Visible face of a motor drawer in a laboratory instrument; users see the gap round it and sometimes push on it.

- It closes an opening 146 mm wide and about 81.5 mm high with 9.5 mm lower corners and nearly square upper ones. The gap should look even at the sides and round the lower corners.
- The surrounding rim lies 12.8 mm in front of the drawer's steel bracket, and the face should be flush with it.
- The bracket is a flat plate 2 mm thick with slotted holes for 2.9 mm screws at x ±50, 36 and 60 mm above the opening's lower edge. Screws come from behind; none may show.
- It moves straight in and out, 170 mm, with no handle.
- The material must resist ignition and wiping with alcohol.
- 1,500 a year.

The part is a shallow, hollow cap moulded in flame-retardant ABS, to match a moulded surround and to hide its fixings.

It measures 144.8 x 79.8 mm at its back edge, which leaves 0.6 mm beside and below it and about 1 mm above. The draft widens the gap beside and below to 0.7 mm at the face. The lower corners have a radius of 8.9 mm, the opening's 9.5 less the gap, so the gap stays even round the bend. The upper corners have 1 mm.

Walls are 2.5 mm and the sides 11 mm deep, drafted by 0.6°. The face edge is rounded by 0.5 mm.

Four bosses stand on the inside and end 12.8 mm behind the face, 1.8 mm beyond the rim. Only they touch the bracket, so they alone set the face flush. Their tapered pilot holes are 11 mm deep and stop 1.8 mm behind the face. A 9.5 mm screw through 2 mm of steel enters by 7.5 mm and cannot break through.

The bosses' walls are 2.1 mm thick at the foot, 85% of the face wall where about 60% is the usual limit. On a plain wall each foot would make a lump 2.9 mm thick, and sink marks could show on the face. So each boss has a groove round its foot, 0.7 mm deep and 1.5 mm wide, in the inside of the face wall, and its pilot hole goes as deep as the groove. The thickest place is then 2.4 mm, less than the face wall's own 2.5 mm.

The model, in build123d:

```python
"""Drawer front. The origin is the middle of its face, 40.5 mm above the opening's lower edge; +Y is up and +Z points out to the user."""

import math
from build123d import *

STRIP, SKIN, SHEET, PLATE = 0.5, 1, 1.5, 2
WALL = 3
THIN_WALL = 2.5
DRAFT = 1
BOSS_D = 6
PILOT_D = 2.3
GROOVE, GROOVE_W = 0.7, 1.5  # depth and width of the groove round a boss's foot, against sink marks
WIDTH = 178
DEPTH = 327
FLOOR_Z = 15
TOP_Z = 310
FLANGE = 18
SIDE_SCREW_END, LOW_SCREW_Z = 52, 25
FOOT_X = 58
FOOT_YS = (13, 295)
FOOT_WEB = 5
REAR_Y = DEPTH - SKIN - SHEET
BROW_DEPTH = 38
FACE_Y, FACE_Z, FACE_R = -43, 212, 300  # crest and radius of the surround's bowed face
OPENING_W = 146
OPENING_Z = 136
SPLIT_Z = 217
OPENING_R = 9.5
DOOR_Y, DOOR_DEPTH, DOOR_GAP = -42.8, 11, 0.6
BEZEL_BOSSES = [(79.5, 305, 13), (70, 100, 18)]  # x, z and depth of the hole
KNOB_Z = 243
TILT = 8
BOARD_T = 1.6
KEYS_DOWN = 13
PANEL_SCREWS = [(x, y) for x in (-64, 64) for y in (-8, 45)]
KEYS_SCREWS = [(-18, -11), (18, -11)]
AXIS_Y = 60
FRAME_X = 85
TIE_Y = 40
SHELF_Z = 63
DECK_Z = 140
BRIDGE_Z = 287
BRIDGE_BACK = 52
WALL_Y = -12
INSIDE_X, FLANGE_HOLE = FRAME_X - PLATE, 11
STROKE = 38
LIFT_MOTOR, MOTOR_FLANGE = (56.4, 41, 38.1, 47.14, 5.1, 5), 5  # NEMA 23: square, length, pilot, and spacing, size and depth of the holes
YOKE_Z = SHELF_Z + FLANGE
YOKE_W = 34
ROD_X = 28
ROD_L = 60
BUSH_PCD = 23
TABLE_T = 7
TABLE_Z = YOKE_Z + ROD_L + TABLE_T
EYE_FOOT = 3.1
EYE_HOLES = 19
LIFT_FLAG = (-14, -4.5)
LIFT_EYE_ZS = (YOKE_Z + LIFT_FLAG[0] + 1, YOKE_Z + STROKE + LIFT_FLAG[1] - 1)
TRAVEL = 170
RAIL_X = 66.5
RAIL_HOLES = (-20, 120, 200)
BLOCK_Y = 14
GUIDE_H = 10
TRAY_YS = (-28, 225)
TRAY_T = 8
TRAY_NEST = 4
TRAY_Z = DECK_Z + GUIDE_H + TRAY_T
DRAWER_MOTOR = (35.2, 34, 22, 26, 3, 4.5)  # NEMA 14
PINION_X = 36
PINION_Y = 11
MODULE = 1
TEETH = 20
RACK_HOLES = (4, 115, 150)
PITCH_R = MODULE * TEETH / 2
BRACKET_W = 120
BRACKET_X = 38
FLAG_X = -42.5
FLAG_YS = (190, 210)
DRAWER_EYE_YS = (FLAG_YS[0] - TRAVEL + 1, FLAG_YS[1] - 0.5)
LEAF_T = 0.8
LEAF_X = -57
PAN_Z = TRAY_Z - TRAY_NEST
PLATEN_T = 15.5
PLATEN_Z = 210
SET_Y = 14
CUTOUT_Y, CUTOUT_HOLES, EARTH_SCREW = -12, 24, (19, SET_Y)
POST_X = 44
POST_Y = 30
POST_L = 10
SHIELD_Z = PLATEN_Z + PLATEN_T + POST_L + STRIP
CARRIER_T = 6
CARRIER_Z = SHIELD_Z + POST_L
SWITCH_Y = 106
SWITCH_T = 6.4
SWITCH_DOWN = 8.5
INLET = (-45, 58)
EARTH_SPOTS = [(-28, 85), (-8, 85)]
SUPPLY = (-30, 150)
CONTROL = (0, 250)
FAN = (43, 172)
FAN_HOLES = 50
NEUTRAL = (52, 52)
NEUTRAL_HOLES = 28
INLET_FLANGE = 3
CONTROL_W = 130
CONTROL_H = 80
STANDOFF_L = 8
CONTROL_HOLES = [(s * (CONTROL_W / 2 - 5), t * (CONTROL_H / 2 - 5)) for s in (-1, 1) for t in (-1, 1)]
BASE_STUD = (-15, 280)
LUG_T = 0.8
WASHER_T = 0.5
CLIP_T = 2
SIDES = (-1, 1)
FOUR = [(s, t) for s in SIDES for t in SIDES]
DOWN, FRONT, BACK = Rot(180, 0, 0), Rot(90, 0, 0), Rot(-90, 0, 0)
SIDE = {s: Rot(0, 90 * s, 0) for s in SIDES}
HANGING = (Align.CENTER, Align.CENTER, Align.MAX)


def face_y(z):
    return FACE_Y + FACE_R - math.sqrt(FACE_R**2 - (z - FACE_Z) ** 2)


def on_axis(z, x=0, y=0):
    return Pos(x, AXIS_Y + y, z)


def on_rear(spot, x=0, z=0, inward=0):
    return Pos(spot[0] + x, REAR_Y - inward, spot[1] + z)


PAN_AT, PLATEN_AT, SHIELD_AT, CARRIER_AT = (on_axis(z) for z in (PAN_Z, PLATEN_Z, SHIELD_Z, CARRIER_Z))
BRACKET_AT, GUARD_AT = Pos(0, TRAY_YS[0] - PLATE, TRAY_Z), Pos(0, WALL_Y + TRAVEL, TRAY_Z)
DOOR_AT = Pos(0, DOOR_Y, (OPENING_Z + SPLIT_Z) / 2) * FRONT
PANEL_AT = Pos(0, face_y(KNOB_Z), KNOB_Z) * Rot(90 - TILT, 0, 0)
KEYS_AT = PANEL_AT * Pos(0, 0, -KEYS_DOWN - BOARD_T)
CONTROL_AT = on_rear(CONTROL, inward=STANDOFF_L - SHEET) * FRONT
SWITCH_AT = Pos(INSIDE_X - SWITCH_T / 2, SWITCH_Y, CARRIER_Z - SWITCH_DOWN)
DRAWER_EYES = [Pos(FLAG_X, y, DECK_Z - PLATE - EYE_FOOT) for y in DRAWER_EYE_YS]
LIFT_EYES = [on_axis(z, -INSIDE_X, (PLATE - YOKE_W) / 2) * SIDE[1] * Rot(0, 0, 90) for z in LIFT_EYE_ZS]
BLOCKS = [Pos(s * RAIL_X, BLOCK_Y, DECK_Z) for s in SIDES]
CLIPS = [*(on_axis(BRIDGE_Z - FLANGE_HOLE, x, BRIDGE_BACK) * BACK for x in (-25, 40)), Pos(-56, 10, BRIDGE_Z), Pos(-30, 170, DECK_Z - PLATE) * DOWN]
EARTHS = [*(on_rear(spot) * FRONT * Rot(0, 0, -90 * s) for spot, s in zip(EARTH_SPOTS, SIDES)), Pos(*BASE_STUD, FLOOR_Z + PLATE), PLATEN_AT * Pos(*EARTH_SCREW, PLATEN_T) * Rot(0, 0, 90)]
SCREWS = {
    "Foot screw": ("ISO7045", 4, 10, [Pos(s * FOOT_X, y, FLOOR_Z - FOOT_WEB) * DOWN for s in SIDES for y in FOOT_YS]),
    "Upright screw": ("ISO7380", 4, 8, [on_axis(FLOOR_Z, s * (FRAME_X - FLANGE_HOLE), t * TIE_Y) * DOWN for s, t in FOUR]),
    "Shelf screw": ("ISO7380", 4, 6, [on_axis(SHELF_Z - FLANGE_HOLE, s * FRAME_X, t * 22) * SIDE[s] for s, t in FOUR]),
    "Deck screw": ("ISO7380", 4, 6, [on_axis(DECK_Z - PLATE + FLANGE_HOLE, s * FRAME_X, t * TIE_Y) * SIDE[s] for s, t in FOUR]),
    "Bridge screw": ("ISO7380", 4, 6, [on_axis(BRIDGE_Z - FLANGE_HOLE, s * FRAME_X, t * TIE_Y) * SIDE[s] for s, t in FOUR]),
    "Wall screw": ("ISO7380", 4, 6, [Pos(s * 68, WALL_Y, z - FLANGE_HOLE) * FRONT for s in SIDES for z in (DECK_Z, BRIDGE_Z)]),
    "Lift motor screw": ("ISO4762", 4, 10, [on_axis(SHELF_Z - PLATE - MOTOR_FLANGE, s * LIFT_MOTOR[3] / 2, t * LIFT_MOTOR[3] / 2) * DOWN for s, t in FOUR]),
    "Rod screw": ("ISO4762", 4, 10, [on_axis(YOKE_Z - PLATE, s * ROD_X) * DOWN for s in SIDES]),
    "Table screw": ("ISO10642", 4, 16, [on_axis(TABLE_Z, s * ROD_X) for s in SIDES]),
    "Bush screw": ("ISO7380", 3, 6, [on_axis(DECK_Z, s * ROD_X, t * BUSH_PCD / 2) for s, t in FOUR]),
    "Barrier screw": ("ISO7380", 3, 10, [eye * Pos(t * EYE_HOLES / 2, 0, EYE_FOOT + PLATE) for eye in DRAWER_EYES for t in SIDES]
                      + [eye * Pos(t * EYE_HOLES / 2, 0, -PLATE) * DOWN for eye in LIFT_EYES for t in SIDES]),
    "Drawer motor screw": ("ISO7380", 3, 16, [Pos(PINION_X + s * DRAWER_MOTOR[3] / 2, PINION_Y + t * DRAWER_MOTOR[3] / 2, DECK_Z) for s, t in FOUR]),
    "Block screw": ("ISO7380", 3, 5, [block * Pos(s * 7.5, t * 8, -PLATE) * DOWN for block in BLOCKS for s, t in FOUR]),
    "Rail screw": ("ISO4762", 3, 8, [Pos(s * RAIL_X, y, TRAY_Z - TRAY_T - 3) * DOWN for s in SIDES for y in RAIL_HOLES]),
    "Rack screw": ("ISO7380", 3, 12, [Pos(PINION_X + PITCH_R + 4.6, y, TRAY_Z) for y in RACK_HOLES]),
    "Tab screw": ("ISO7380", 3, 6, [Pos(LEAF_X - 2, y, TRAY_Z + LEAF_T) for y in (FLAG_YS[0] + 4, FLAG_YS[1] - 4)]),
    "Bracket screw": ("ISO7380", 4, 8, [BRACKET_AT * Pos(s * BRACKET_X, FLANGE_HOLE, PLATE) for s in SIDES]),
    "Guard screw": ("ISO7380", 4, 8, [GUARD_AT * Pos(s * BRACKET_X, FLANGE_HOLE, SKIN) for s in SIDES]),
    "Door screw": ("TAPPING", 2.9, 9.5, [BRACKET_AT * Pos(s * 50, PLATE, z) * BACK * Rot(0, 0, 90) for s in SIDES for z in (14, 38)]),
    "Platen screw": ("ISO4762", 4, 35, [on_axis(CARRIER_Z + CARRIER_T, s * POST_X, t * POST_Y) for s, t in FOUR]),
    "Cut-out screw": ("ISO7045", 3, 6, [on_axis(PLATEN_Z + PLATEN_T + STRIP, s * CUTOUT_HOLES / 2, CUTOUT_Y) for s in SIDES]),
    "Earth screw": ("ISO7045", 4, 8, [EARTHS[-1] * Pos(0, 0, WASHER_T + LUG_T)]),
    "Switch screw": ("ISO7045", 2, 12, [SWITCH_AT * Pos(SWITCH_T / 2 + PLATE, t * 4.75, 0) * SIDE[1] for t in SIDES]),
    "Bezel screw": ("TAPPING", 2.9, 9.5, [Pos(s * x, WALL_Y + SHEET, z) * BACK for s in SIDES for x, z, _ in BEZEL_BOSSES]),
    "Panel screw": ("TAPPING", 2.9, 9.5, [KEYS_AT * Pos(x, y) * DOWN for x, y in PANEL_SCREWS + KEYS_SCREWS]),
    "Brow screw": ("TAPPING", 2.9, 9.5, [Pos(s * 45, BROW_DEPTH / 2, TOP_Z - SKIN) * DOWN for s in SIDES]),
    "Rear screw": ("ISO7380", 4, 6, [Pos(s * 50, REAR_Y + SHEET, LOW_SCREW_Z) * BACK for s in SIDES]),
    "Inlet screw": ("ISO7045", 3, 10, [on_rear(INLET, s * 18, inward=-SHEET - INLET_FLANGE) * BACK for s in SIDES]),
    "Fan screw": ("ISO7045", 3, 10, [on_rear(FAN, s * FAN_HOLES / 2, t * FAN_HOLES / 2, -SHEET) * BACK for s, t in FOUR]),
    "Terminal screw": ("ISO7045", 3, 10, [on_rear(NEUTRAL, s * NEUTRAL_HOLES / 2, inward=-SHEET) * BACK for s in SIDES]),
    "Supply screw": ("ISO7045", 3, 5, [on_rear(SUPPLY, z=t * 27.5, inward=-SHEET) * BACK for t in SIDES]),
    "Clip screw": ("ISO7380", 4, 8, [clip * Pos(0, 0, CLIP_T) for clip in CLIPS]),
    "Board screw": ("ISO7045", 3, 6, [CONTROL_AT * Pos(x, y, BOARD_T) for x, y in CONTROL_HOLES]),
    "Side screw": ("ISO7045", 4, 8, [Pos(s * WIDTH / 2, y, LOW_SCREW_Z) * SIDE[s] for s in SIDES for y in (SIDE_SCREW_END, DEPTH - SIDE_SCREW_END)]),
    "Flange screw": ("ISO7045", 3, 6, [Pos(s * 80, DEPTH, z) * BACK for s in SIDES for z in (60, 250)]),
    "Cover screw": ("ISO7045", 3, 6, [Pos(s * 50, DEPTH, TOP_Z - 9) * BACK for s in SIDES]),
}


def screws_in(at, name):
    """The places of these screws, seen from a piece that stands at `at`."""
    return [at.inverse() * place for place in SCREWS[name][3]]


def bosses(places, length, depth):
    """Leaves screw bosses standing in the hollow being built; each place is the middle of a boss's end, with z out of its hole."""
    with Locations(*places):
        Cone(BOSS_D / 2 + length * math.tan(math.radians(DRAFT)), BOSS_D / 2, length, align=HANGING, mode=Mode.SUBTRACT)
        Cone(PILOT_D / 2 - depth * math.tan(math.radians(DRAFT / 2)), PILOT_D / 2, depth, align=HANGING)


def door_form(inset):
    """The drawer front's outside or inside, its face at z = 0."""
    with BuildPart() as form:
        with BuildSketch(Plane.XY.offset(-DOOR_DEPTH)) as outline:
            Rectangle(OPENING_W - 2 * (DOOR_GAP + inset), SPLIT_Z - OPENING_Z - 2 * (DOOR_GAP + inset))
            fillet(outline.vertices().group_by(Axis.Y)[0], OPENING_R - DOOR_GAP - inset)
            fillet(outline.vertices().group_by(Axis.Y)[-1], 1)
        extrude(amount=DOOR_DEPTH - inset, taper=0.6)
        fillet(form.edges().group_by(Axis.Z)[-1], 0.5)
    return form.part


def door_hollow():
    length = TRAY_YS[0] - PLATE - DOOR_Y
    depth = length - THIN_WALL + GROOVE  # pilot holes and grooves end level
    flare = depth * math.tan(math.radians(DRAFT))
    places = [place * Pos(0, 0, -PLATE) for place in screws_in(DOOR_AT, "Door screw")]
    with BuildPart() as hollow:
        add(door_form(THIN_WALL))
        with Locations((0, 0, -DOOR_DEPTH)):
            Box(2 * WIDTH, WIDTH, 2 * DOOR_DEPTH, align=HANGING)
        with Locations(*places):  # the bosses fill the middle of these, and leave the grooves
            Cone(BOSS_D / 2 + GROOVE_W + flare, BOSS_D / 2 + GROOVE_W + 2 * flare, depth, align=HANGING)
        bosses(places, length, depth)
    return hollow.part


def door_body():
    with BuildPart() as body:
        add(door_form(0))
        with Locations((0, 0, -DOOR_DEPTH)):
            Box(BRACKET_W, SPLIT_Z - OPENING_Z - 20, WALL, align=HANGING)
    return body.part


body = door_body()
hollow = door_hollow()

with BuildPart() as piece:
    add(body)
    add(hollow, mode=Mode.SUBTRACT)

result = piece.part
```
